This strut locks a pair of pliers by passing its dead centre. Datum: its pivot in the moving handle, tool shut and locked, X running back parallel to the adjusting screw.
- Pivot: a 5.88 mm rivet between walls 5.8 mm apart. The handle's round floor lies about 11 mm below and should stop the link after it has swung 63° open.
- Far end: centred at X 66.8, Y 26.7, not pinned. It pushes on the screw's 8 mm flat tip at X 74.25 and slides under a flat track at Y 34.2, turning as it goes.
- The far end is fed into the fixed handle's tube from its open front, between cheeks 7.12 mm apart. The strut leaves through a 5.36 mm slot underneath, and its end must not drop through it.
- Release lever: pivoted at X 58.3, Y −0.2, its flat nose at Y −4.7 from X 26 to 45. The link rests on it when locked. Turning the nose up 15.4° must lift the link by 12.2°, with the most force first.
- Thrust: 4.1 kN. Needed: 300,000 a year.

A flat strut with shaped edges does every job here, so it is blanked from 4.76 mm C45 in a progressive die and hardened. The narrowest neck is about 12 mm deep: 4,100 / (12 × 4.76) = 72 MPa.

The far end is a round heel of 7.45 mm radius. It touches the screw's tip, clears the track by 0.05 mm, and can turn and slide without a pin.

Beside the heel's centre, a 6 mm lug is half-sheared 1.4 mm out of the plate. The link is then 6.16 mm thick there and can't drop through the 5.36 mm slot, at no cost in extra parts.

On the underside, a spur rests on the lever's nose. It is an arc of 42 mm radius. The lever first lifts it close to its own pivot, for force, and then further out along the nose, for travel. In front of the pivot, a short toe meets the handle's floor and limits the opening.

CAD program (CadQuery, mm):

```python
"""Toggle link. X and Y run as in the brief, but its datum, the pivot, lies at A3 and not at the origin."""

import math

import cadquery as cq

A3 = (20.2, -26.7)
A4 = (87, 0)  # middle of the link's heel; A3 locks 1 mm past the line from here to the moving handle's pivot on the jaw
LINK_HOLE = 6
LINK = 4.76
NOSE_TOP = -31.4
SPUR, HEEL = NOSE_TOP + 0.05, 7.45
LUG_AT, LUG, LUG_HEIGHT = (86.5, -1), 6, 1.4
LINK_SIDE = [(8.1, -24.6, 3), (9.3, -30.2, 3), (22, -33.6, 8), (41, -26.6, 8), (56, SPUR, 42), (66, SPUR, 1.5), (63.3, -16.8, 10),
             (77, -11, 20), (89.5, -9.3, 3), (92, -2, 0), (83, 5, 0), (55, -7.5, 60), (20, -20.1, 12)]  # toe and spur


def outline(workplane, corners):
    """A closed outline with rounded corners."""
    points = [cq.Vector(x, y) for x, y, _ in corners]
    for i, (_, _, radius) in enumerate(corners):
        corner = points[i]
        back = (points[i - 1] - corner).normalized()
        ahead = (points[(i + 1) % len(points)] - corner).normalized()
        half = back.getAngle(ahead) / 2
        trim = radius / math.tan(half)
        start, end = corner + back * trim, corner + ahead * trim
        workplane = workplane.lineTo(start.x, start.y) if i else workplane.moveTo(start.x, start.y)
        if radius > 0:
            middle = corner + (back + ahead).normalized() * (radius / math.sin(half) - radius)
            workplane = workplane.threePointArc((middle.x, middle.y), (end.x, end.y))
    return workplane.close()


heel = cq.Workplane("XY", origin=(*A4, 0)).cylinder(LINK, HEEL)
hole = cq.Workplane("XY", origin=(*A3, 0)).cylinder(2 * LINK, LINK_HOLE / 2)
lug = cq.Workplane("XY", origin=(*LUG_AT, 0)).cylinder(2 * LUG_HEIGHT, LUG / 2)

result = (
    outline(cq.Workplane("XY", origin=(0, 0, -LINK / 2)), LINK_SIDE)
    .extrude(LINK)
    .union(heel)
    .cut(hole)
    .union(lug.translate((0, 0, LINK / 2)))  # a half-sheared lug keeps the heel behind the slot
    .cut(lug.translate((0, 0, -LINK / 2)))
)
```
